A laser head is held about 300 mm ahead of a robot's flange by four struts between two parallel steel plates. Design one of the outer pair; its partner is the same piece, turned over to the other side.

Datum: the flange's centre, z pointing out.

- Its axis runs from (−45, 32, 12), on the rear plate, to (−17, 17, 312), on the front plate. It is joined to both for good.
- The head of an M4 screw, 7 mm in diameter, sits against the front plate at (−21, 7) and must go in after the struts.
- A fibre plug, 26 mm in diameter, lies on the z axis from 180 to 277.
- The robot can bend the bracket with up to 48 N·m, in any direction. At the rear plate the struts stand only 25 mm apart in x.
- Weld spatter all round. 300 a year.

Over 25 mm, 48 N·m shared by two pairs gives 48 / 0.025 / 2 = 960 N along a strut. Round tube suits that, and S235 welds straight to the plates. With 12 mm outside and a 1.5 mm wall it has 49 mm² of section, so this stress is about 19 MPa.

No diagonal ties the struts, so a sideways push bends them too. At the nozzle's tip, 505 mm ahead of the rear plate, 95 N makes the 48 N·m. Each strut takes about 24 N of it, which gives 24 × 0.15 = 3.6 N·m at its ends. Over the tube's 116 mm³ that adds 31 MPa. Together it is about 50 MPa, a fifth of S235's yield.

Space sets the upper limit. At the front plate the strut's axis passes 10.8 mm from the screw's, which leaves 10.8 − 6 − 3.5 = 1.3 mm beside the head. A 16 mm tube would block the screw. The fibre plug stays about 9 mm clear.

The strut leans 28 mm one way and 15 the other over 300, so its axis is 301.7 mm long and 6° off square. Both ends are mitred at that angle and parallel, and sit flat on the plates for an even weld. At the rear plate it runs all round. At the front plate a fillet as wide as the wall, 1.5 mm, would overfill the 1.3 mm beside the screw's head, so 8 mm of the tube's 38 mm girth stays unwelded where it faces the screw. As the cuts are parallel, one piece serves both sides.

CAD program (CadQuery, mm):

```python
"""Outer strut, along its own z. The origin is where its axis meets the rear plate, and x points the way it leans."""

import math
import cadquery as cq

Z = cq.Vector(0, 0, 1)
TOOL_BLOCK_T = 12
STRUT_D = 12
STRUT_WALL = 1.5
COLLAR_Z = 312
OUTER_STRUT = ((-45, 32), (-17, 17))

(x0, y0), (x1, y1) = OUTER_STRUT
run = cq.Vector(x1 - x0, y1 - y0, COLLAR_Z - TOOL_BLOCK_T)
rise = STRUT_D * math.tan(run.getAngle(Z))

slanted_ends = (
    cq.Workplane("XZ")
    .polyline([(-STRUT_D, -rise), (STRUT_D, rise), (STRUT_D, run.Length + rise), (-STRUT_D, run.Length - rise)])
    .close()
    .extrude(STRUT_D, both=True)
)
strut = (
    cq.Workplane("XY")
    .workplane(offset=-5)
    .circle(STRUT_D / 2)
    .circle(STRUT_D / 2 - STRUT_WALL)
    .extrude(run.Length + 10)
    .intersect(slanted_ends)
)

result = strut
```
